A solenoid's armature, 23.96 mm across, slides in this tube, which holds mineral oil at up to 210 bar and -20 to 70 °C and passes magnetic flux from a washer round it to the armature. Measured from its inner end, a stainless ring 31 mm across receives it in a hollow cone, 20° to the axis, that is 25.2 mm wide there and opens to 30.4 mm; at 41.5 mm a plug with a 30 mm shoulder closes it, and the plug's 23.97 mm spigot reaches 6 mm inside. A coil with a 31.3 mm bore must slide over the closed tube by hand; its flux washer then sits at 31.5 to 36.5 mm, with a 30.5 x 1.5 mm O-ring just behind it, and 20,000 tubes are needed a year.

The tube is a pressure wall and part of the magnetic circuit, so it is mild steel, which carries flux and can be brazed and welded. It is turned from tube stock.

- **Cone:** the stainless ring grows more than steel in the brazing furnace. With the parts standing upright, a 20° cone settles into it and stays shut and centred.
- **Bore:** 24 mm, honed after brazing, because the armature has only 0.04 mm of play and the furnace can distort the tube.
- **Wall:** 3.5 mm, and 3 mm at the plug. There the hoop stress at the bore is 21 × (30² + 24²) / (30² - 24²) = 96 MPa, against a yield of 235.
- **Plug end:** the last 1.5 mm is 30 mm across, so the weld bead lies below the 31 mm body of the tube and the coil still comes off. A 30° ramp leads the coil over the step.

The finished tube is zinc plated.

CAD program (build123d, mm):

```python
"""Guide tube."""

from math import radians, tan
from build123d import *

LEAD_IN = 30  # degrees to the axis, where the coil and its O-ring are led on
TUBE_D = 31
TUBE_BORE = 24
GUIDE_AT = 36.5
SEAM_AT = 78
SCARF, TIP_D, SOCKET_D = 20, 25.2, 30.4  # the brazed cones stand upright in the furnace, and stay shut and centred as the ring grows
CONE_L, SCARF_L = [(d - TIP_D) / 2 / tan(radians(SCARF)) for d in (TUBE_D, SOCKET_D)]
GUIDE_L = SEAM_AT - GUIDE_AT
END_THREAD = 30
END_RELIEF = 27.8
SEAM_D = END_THREAD
SEAM_LAND = 1.5
SEAM_RAMP, END_RAMP = [step / 2 / tan(radians(LEAD_IN)) for step in (TUBE_D - SEAM_D, SEAM_D - END_RELIEF)]
DRAFT = 0.5
BOTTOM = (Align.CENTER, Align.CENTER, Align.MIN)


def rod(d, z0, z1, mode=Mode.ADD):
    """A cylinder on the z axis of the part being built."""
    with Locations((0, 0, z0)):
        Cylinder(d / 2, z1 - z0, align=BOTTOM, mode=mode)


def drafted(d, z0, z1, mode=Mode.ADD, draft=DRAFT):
    """The same, narrowing from z0 toward z1."""
    with Locations(Plane((0, 0, z0), z_dir=(0, 0, z1 - z0))):
        Cone(d / 2, d / 2 - abs(z1 - z0) * tan(radians(draft)), abs(z1 - z0), align=BOTTOM, mode=mode)


land = GUIDE_L - SEAM_LAND
with BuildPart() as part:
    drafted(TUBE_D, CONE_L, 0, draft=SCARF)
    rod(TUBE_D, CONE_L, land - SEAM_RAMP)
    drafted(TUBE_D, land - SEAM_RAMP, land, draft=LEAD_IN)
    rod(SEAM_D, land, GUIDE_L)
    Hole(TUBE_BORE / 2)

result = part.part
```
